At the back of a robot's pedestal a steel plate carries the main connector and closes a window in the casting. Your part seals that plate against coolant spray, to IP65. It is opened for service now and then.

Measure from the middle of the plate. The plate is 104 mm square with 5 mm corners and 4 mm thick. The window behind it is 88 mm wide and 82 mm high, with 8 mm corners. The casting's face is milled flat all round it. Four M4 × 10 screws stand at ±46 mm across and ±47 mm up, and each needs at least 4 mm of thread in the iron. Their holes run right through the 7 mm wall into the pedestal, so thread locker, put on afresh each time the plate is fitted, seals the threads. The looms leave through the window, so nothing may stand into it.

We build 400 robots a year, with one of these in each.

The screws set the limit: 10 mm less 4 mm of plate and 4 mm of thread leaves 2 mm for the squeezed seal. A nitrile sheet of 1 mm, pressed to 0.8 mm, leaves 5.2 mm of thread. Nitrile stands the coolant, and a flat sheet needs no groove in the casting.

The outer edge matches the plate, so a fitter sees at once whether it lies straight. The inner edge matches the window and leaves the looms free. The band is 8 mm wide at the sides and 11 mm above and below.

The four 4.5 mm holes lie in the corners, where the band is widest. They keep 2.75 mm of rubber to the outer edge and about 7 mm to the window. The screws also hold the gasket in place once the plate is on.

It is cut by laser from sheet.

The model, in build123d:

```python
"""Connector gasket."""

from build123d import *

CLEAR = {3: 3.4, 4: 4.5, 5: 5.5, 6: 6.6, 8: 9, 12: 13.5}
GASKET = 1


def mirrored(points):
    return [(way * u, v) for u, v in points for way in ((1, -1) if u else (1,))]


def corners(u, v):
    return mirrored([(u, v), (u, -v)])


def panel(u0, u1, v0, v1, r=10.5):
    """A rectangle with round corners, as a face."""
    face = Face.make_rect(u1 - u0, v1 - v0, Plane(((u0 + u1) / 2, (v0 + v1) / 2, 0)))
    return face.fillet_2d(r, face.vertices())


REAR_PLATE = (104, 104, 4)
REAR_SCREWS = corners(46, 47)
REAR_WINDOW = panel(-44, 44, -41, 41, 8)


def plate_outline(width, height, thickness):
    return panel(-width / 2, width / 2, -height / 2, height / 2, 5)


outline = plate_outline(*REAR_PLATE)
screws = REAR_SCREWS
hole = CLEAR[4]
opening = REAR_WINDOW
thickness = GASKET

with BuildPart() as sheet:
    with BuildSketch():
        add(outline)
        if opening:
            add(opening, mode=Mode.SUBTRACT)
        with Locations(*screws):
            Circle(hole / 2, mode=Mode.SUBTRACT)
    extrude(amount=thickness)

result = sheet.part
```
